A wire needle and an air pipe must stay aimed at a soldering tip, yet their clamp may not touch the hot stem. They hang beside it from the iron's cool collar, on the part described here.

Heights in mm from the collar's flat underside:

- Collar: 11 thick, with a 6.1 hole through it, 19.2 from the iron's axis. An M3 set screw meets the hole 5.5 up.
- Free flat round the hole: a ring from 28 to 50 in diameter.
- Clamp: 9 high, its lower face 82 below the collar, with a 5.1 bore and an M3 set screw. It is pushed on from below.
- The stem, 9 across, must keep at least 8 of air to this part.
- Load: a jammed wire pushes the needle with up to 10 N. Of this, 7.7 N act sideways, 149 below the collar.
- 200 needed each year.

This is a slim cantilever. A pin of 6 mm, 9 mm long, enters the collar under the set screw, and a 9 mm shoulder seats on the flat ring, which is 11 mm wide.

Below the shoulder the rod tapers to 5 mm at 24 mm down, so the thick end is where the bending is greatest. At the start of the 5 mm part, 7.7 N act on a lever of 125 mm: 960 N mm / 12.3 mm³ = 78 MPa. Aluminium 6061-T6 stands that without staying bent. The rest is parallel, so the clamp slides on and can be set in height.

The rod ends 81 mm down, 1 mm inside the clamp's lower face. Its side stays 12 mm from the stem along the slim part.

It is turned from bar that is drawn out of the collet in stages, since a 5 mm rod standing out 81 mm would whip.

The model, in CadQuery:

```python
"""Drop rod."""

import cadquery as cq

LEAD_IN = 0.5
COLLAR_Z = 68
HUB_Z = (-14, -5)
ROD_D = 5
ROD_HEAD = 9
ROD_TAPER = 24
ROD_PIN = (6, 9)


def turned(profile):
    """Revolves (diameter, z) points about the z axis."""
    points = [(d / 2, z) for d, z in profile]
    return cq.Workplane("XZ").polyline(points).close().revolve(360, (0, 0), (0, 1))


end, (pin, top) = HUB_Z[0] + 1 - COLLAR_Z, ROD_PIN
result = turned([(0, end), (ROD_D - 1, end), (ROD_D, end + LEAD_IN), (ROD_D, -ROD_TAPER), (ROD_HEAD, -6), (ROD_HEAD, 0), (pin, 0), (pin, top - LEAD_IN), (pin - 1, top), (0, top)])
```
